Behind each goal of a table soccer game stands a barrier that keeps a 35 mm, 5 g ball on the board at up to 1.5 m/s. Children will also push it outward and pull it off; it must survive that and go back by hand.

Datum: the middle of the goal, heights from the table, depths from the board's centre. The goal's side walls stand at ±158 mm and lean back by 1 degree. Each has an upright round groove, its centre at ±163 and 286 deep, 5 mm across at its floor, which is 36 high. It is open at the top, 60 high, and toward the goal through a mouth 2.4 mm wide. The floor panel has a rim from 293.2 to 295.2 deep, 24.8 high. Outside it a sill 11 high runs to the board's edge at 297.5. We need 200,000 a year.

The barrier has to give when pushed and then come back, so I mould it in polycarbonate, which bends a long way without cracking.

The pane is 315 × 50 mm and 1.8 mm thick, and stands just outside the rim. The grooves lie 9.4 mm further in, so a return flange at each end leads inward, 0.5 mm above the rim. From it a 1.8 mm web passes the 2.4 mm mouth to a 4.4 mm pin. The pin turns in its 5 mm groove as the pane bows, but cannot leave through the mouth; it only lifts out.

The fence stands on its pins, with the pane 0.3 mm above the sill, so nothing rubs when it springs back. An opening 20 mm wide, under a hood of 24 mm, sits in the middle. Flanges and pins have draft toward the inner side, so the mould opens square to the pane.

Polycarbonate cracks from sharp inner corners, and a push outward pulls the one between flange and pane open. So that corner has a radius of 0.9 mm, half the wall. The one between flange and web has 0.5 mm, which stays clear of the goal's side wall. The opening's four corners lie where a push on the middle bends the pane; they have a radius of 1 mm.

The model, in FreeCAD:

```python
"""Fence. Its origin is the middle of the pane's lower edge, on the inner face: 295.4 deep and 11.3 high. +y points away from the board's centre."""

import FreeCAD as App
import Part
from FreeCAD import Vector
from math import radians, sin, tan

DRAFT = 0.6  # degrees, on walls, ribs and bosses
GOAL = 158  # half the width of a goal
PITCH_Z = 25
MAT = 0.2
PANEL_TOP = PITCH_Z - MAT
TROUGH_Z = 11
DOCK_Z = 60
FENCE_GROOVE = 128
FENCE_GROOVE_Z = 36
FENCE_CENTRE = 5
FENCE_Y, FENCE_HEIGHT, FENCE_WALL, FENCE_PIN = 295.4, 50, 1.8, 4.4
FENCE_Z = TROUGH_Z + 0.3  # it stands on its pins, clear of the panel, so that it springs back when pushed out
CATCH_WIDTH, CATCH_Z, CATCH_HEIGHT, CATCH_OUT = 24, 34, 7, 4
FLANGE_R, WEB_R, CATCH_R = 0.9, 0.5, 1  # polycarbonate cracks from sharp inner corners


def rectangle(x, y, z, width, height):
    """The corners of an upright rectangle, centred on x and z."""
    return [Vector(x - width / 2, y, z - height / 2), Vector(x + width / 2, y, z - height / 2),
            Vector(x + width / 2, y, z + height / 2), Vector(x - width / 2, y, z + height / 2)]


def lean(height, draft=DRAFT):
    return abs(height) * tan(radians(draft))


def rounded(before, at, after, radius):
    """Start, middle and end of the arc that rounds a corner."""
    a, b = (before - at).normalize(), (after - at).normalize()
    half = a.getAngle(b) / 2
    middle = (a + b).normalize()
    return at + a * (radius / tan(half)), at + middle * (radius / sin(half) - radius), at + b * (radius / tan(half))


def outline(points, radius=0, corners=None):
    """A closed wire through points, rounded at the numbered corners, or at all of them."""
    path = []
    for i, at in enumerate(points):
        if radius and (corners is None or i in corners):
            path.append(rounded(points[i - 1], at, points[(i + 1) % len(points)], radius))
        else:
            path.append((at,))
    edges = []
    for here, after in zip(path, path[1:] + path[:1]):
        if len(here) == 3:
            edges.append(Part.Arc(*here).toShape())
        edges.append(Part.LineSegment(here[-1], after[0]).toShape())
    return Part.Wire(edges)


def prism(x, z, width, height, root, tip, corner=0):
    """An upright rectangle at y = root, drawn to y = tip with draft."""
    by = 2 * lean(tip - root)
    return Part.makeLoft([outline(rectangle(x, root, z, width, height), corner),
                          outline(rectangle(x, tip, z, width - by, height - by), corner)], True, True)


FENCE_HALF, FENCE_PIN_AT = GOAL - 0.5, (GOAL + FENCE_CENTRE, GOAL + FENCE_GROOVE - FENCE_Y)

pin_x, pin_y = FENCE_PIN_AT
high, web = DOCK_Z - FENCE_Z, FENCE_WALL / 2
edge = FENCE_HALF + lean(pin_y - web)


def drafted(low):
    """The room between low and high, narrowing from the middle of the pane's wall."""
    x, tip = -1.5 * GOAL, pin_y - FENCE_PIN
    by = lean(tip - web)
    profile = outline([Vector(x, web, low), Vector(x, web, high), Vector(x, tip, high - by), Vector(x, tip, low + by)])
    return Part.Face(profile).extrude(Vector(3 * GOAL, 0, 0))


pin_foot, flange_foot = FENCE_GROOVE_Z - FENCE_Z - lean(pin_y + FENCE_PIN / 2 - web), PANEL_TOP - FENCE_Z + 0.5
up = Vector(0, 0, FENCE_HEIGHT)

# each pin on a web; they drop into the grooves of the goal's side walls
# with a piece of the flange, for the radius between them
pin_web = Part.Face(outline([
    Vector(FENCE_HALF - web, pin_y - web, 0), Vector(pin_x, pin_y - web, 0), Vector(pin_x, pin_y + web, 0),
    Vector(FENCE_HALF + lean(pin_y + web), pin_y + web, 0),
    Vector(FENCE_HALF + lean(pin_y + FENCE_WALL), pin_y + FENCE_WALL, 0),
    Vector(FENCE_HALF - web, pin_y + FENCE_WALL, 0)], WEB_R, [3])).extrude(up)
pin = Part.makeCylinder(FENCE_PIN / 2, FENCE_HEIGHT, Vector(pin_x, pin_y, 0))
pin.rotate(Vector(pin_x, pin_y, 0), Vector(0, 0, 1), 180)  # the cylinder's seam lies inside the web
pin = pin_web.fuse(pin).removeSplitter().common(drafted(pin_foot))

# a return flange at each end, down to 0.5 above the panel's rim
# with a piece of the pane, for the radius between them
flange = Part.Face(outline([
    Vector(FENCE_HALF - FENCE_WALL, 0, 0), Vector(edge - FENCE_WALL, pin_y - web, 0), Vector(edge, pin_y - web, 0),
    Vector(FENCE_HALF, 0, 0), Vector(FENCE_HALF, web, 0), Vector(FENCE_HALF - 3 * FENCE_WALL, web, 0),
    Vector(FENCE_HALF - 3 * FENCE_WALL, 0, 0)], FLANGE_R, [0])).extrude(up)
flange = flange.common(drafted(flange_foot))
end = flange.fuse(pin).removeSplitter()

pane = Part.Face(outline(rectangle(0, 0, FENCE_HEIGHT / 2, 2 * FENCE_HALF, FENCE_HEIGHT), 1)).extrude(Vector(0, FENCE_WALL, 0))

# the catch in the middle: a hood over a window
hood = prism(0, CATCH_Z + CATCH_HEIGHT / 2, CATCH_WIDTH, CATCH_HEIGHT, 0, -CATCH_OUT)
window = prism(0, CATCH_Z + CATCH_HEIGHT / 2 - FENCE_WALL, CATCH_WIDTH - 2 * FENCE_WALL, CATCH_HEIGHT, -CATCH_OUT, FENCE_WALL, CATCH_R)

fence = pane.multiFuse([end, end.mirror(Vector(0, 0, 0), Vector(1, 0, 0)), hood]).removeSplitter()
result = fence.cut(window)
Part.show(result)
```
